A classroom robot shows its state with small lamps on its circuit boards. This part brings their light to the outer surface.

- 30,000 a year, three in each robot.
- Two sit in holes of 3.6 mm through a rigid wall 1.5 mm thick. The third sits in a hole of 3.48 mm through a soft silicone wall, also 1.5 mm thick.
- A circuit board, or its edge, lies behind the part; the nearest one is 2.8 mm in from the outer surface.
- It goes in from the inside, before the board, by hand and without glue.
- Children press on it with their fingertips. It must neither fall out nor be pushed in, and it should have no sharp edge.

Light has to pass and fingers have to be stopped, so this is a clear polycarbonate plug with a flange, moulded in a polished tool and gated on the flange, where the mark is hidden.

The plug is 3.5 mm across, 0.05 mm a side clear of the rigid hole. Three ribs along it, of 0.2 mm radius, reach out to a circle of 3.68 mm, 0.08 mm over the hole, and hold the guide until the board is in. A full round plug of 3.68 mm is too tight to push into the rigid wall by hand. That wall is ABS, about as stiff as polycarbonate, so such a plug presses on it with 2,300 x 0.08 / (2 x 3.6) = 26 MPa. Over 14.7 mm² of contact, at a friction of 0.3, that takes about 110 N, and a thumb on so small a flange gives perhaps 50 N. Each rib bears only on a strip 0.27 mm wide and 1 mm long, where the plastic gives way at about 100 MPa, so the three go in at 0.3 x 3 x 0.27 x 1 x 100 = 24 N. In silicone the hole simply stretches. It stands 0.1 mm proud of the wall, with its edge rounded to 0.3 mm.

The flange is 4.6 mm across, 0.5 mm a side more than the hole, so the part can't come out forward. It is 1 mm thick and ends 2.5 mm from the outer surface. The nearest board is 0.3 mm behind that, so a fingertip can't push the guide in.

CAD program (CadQuery, mm):

```python
"""Light guide. Its flange is trapped between the wall and the board behind it."""

import cadquery as cq

WALL = 1.5
LEAD_IN = 0.3
GUIDE_D, GUIDE_PRESS, GUIDE_FLANGE_D, GUIDE_FLANGE_T = 3.6, 0.08, 4.6, 1
GUIDE_PLUG_D, GUIDE_RIB_R = 3.5, 0.2  # the plug is clear of a rigid hole, so that its crush ribs alone grip


def rib_discs(z):
    return (
        cq.Workplane("XY", origin=(0, 0, z))
        .polarArray((GUIDE_D + GUIDE_PRESS) / 2 - GUIDE_RIB_R, 180, 360, 3)
        .circle(GUIDE_RIB_R)
    )


def lens():
    """The end of a light guide that fills its hole in a wall."""
    plug = (
        cq.Workplane("XY", origin=(0, 0, -WALL))
        .circle(GUIDE_PLUG_D / 2)
        .extrude(WALL + 0.1)
        .faces(">Z")
        .edges()
        .fillet(LEAD_IN)
    )
    # Three crush ribs, which narrow into the plug below its rounded edge
    end = 0.1 - LEAD_IN
    ribs = rib_discs(-WALL).extrude(end - LEAD_IN + WALL)
    tips = rib_discs(end - LEAD_IN).extrude(LEAD_IN, taper=25)
    return plug.union(ribs).union(tips)


flange = (
    cq.Workplane("XY", origin=(0, 0, -WALL - GUIDE_FLANGE_T))
    .circle(GUIDE_FLANGE_D / 2)
    .extrude(GUIDE_FLANGE_T)
)

result = lens().union(flange)
```
